Under the deck of a pool cleaner, each of the lid's two hinge pins, 4 mm across and 16 mm long, lies in grooves that are open below, and this part must hold it up and keep it from sliding out endways. Measured from the pin's middle, a 4 mm thick lid arm turns on the pin in the central plane, with a neck 8.4 mm wide that swings from 20° forward of straight down to level aft; two flat bosses, level with the pin's underside, have blind 2.3 mm holes 7 mm to each side and 5.6 mm forward. Another boss, 7 mm across, stands 11 mm toward the cleaner's middle and 15 mm forward, and reaches 6.6 mm below the pin's middle. A push on the open lid presses each pin down with about 50 N, in chlorinated water, and 60,000 keepers are needed a year.

The arm has to swing through the place where a plain plate would sit, so the keeper is a fork. Its 4.8 mm slot is open aft and ends 9.5 mm forward of the pin, about 3 mm clear of the arm's neck. A 3.5 mm bridge joins the two tines in front. The plate's front corners are cut off at a slant, which clears the 7 mm boss by about 0.8 mm on either side of the cleaner.

The plate is flat on top, so one face bears on both the bosses and the pin. Two lips rise beside the pin's ends with 0.3 mm to spare at each, and stop it from wandering.

Two 2.9 mm screws hold it. Each tine takes 25 N at 5.6 mm from its screw. Across the hole in the 3.5 mm plate that is about 13 MPa, which glass-filled PBT carries without creeping much. It moulds between two plain plates, without slides.

CAD program (CadQuery, mm):

```python
"""Hinge keeper."""

import math
import cadquery as cq

DRAFT = 1
SIDES = (1, -1)  # left, right
CLEAR = {2.2: 2.5, 2.9: 3.2, 3: 3.4, 3.5: 3.9, 4.2: 4.6}
HINGE_Y = 4
HINGE_PIN = (4, 16)
ARM_T = 4
KEEPER_SCREW = (7, -1.6)
KEEPER_T = 3.5


def slope(degrees):
    return math.tan(math.radians(degrees))


def both(points):
    """A whole outline from its half at +x."""
    return list(points) + [(-x, y) for x, y in reversed(points)]


def spots(points):
    return [(side * x, y) for x, y in points for side in SIDES]


def make_hinge_keeper():
    """A fork that holds a hinge pin up in the shell's cheeks, between two lips. The origin is the pin's middle."""
    seat, end = -HINGE_PIN[0] / 2, HINGE_PIN[1] / 2 + 0.3
    base = cq.Workplane("XY", origin=(0, 0, seat))

    points = both([(6, -13), (end + 2.5, -10), (end + 2.5, 4)])
    outline = cq.Sketch().polygon(points + points[:1]).vertices().fillet(1)
    keeper = base.placeSketch(outline).extrude(-KEEPER_T, taper=DRAFT)

    lip_h = 3.5
    narrowing = 2 * lip_h * slope(DRAFT)
    lip = (
        cq.Workplane("XY", origin=(end + 1, 0.6, seat))
        .rect(2, 5)
        .workplane(offset=lip_h)
        .rect(2 - narrowing, 5 - narrowing)
        .loft(ruled=True)
    )
    keeper = keeper.union(lip).union(lip.mirror("YZ"))

    slot = cq.Sketch().rect(ARM_T + 0.8, 19).vertices().fillet(0.8)
    keeper = keeper.cut(base.placeSketch(slot).extrude(-KEEPER_T, taper=-DRAFT))

    x, y = KEEPER_SCREW
    screws = base.pushPoints(spots([(x, y - HINGE_Y)])).circle(CLEAR[2.9] / 2).extrude(-KEEPER_T)
    return keeper.cut(screws)


result = make_hinge_keeper()
```
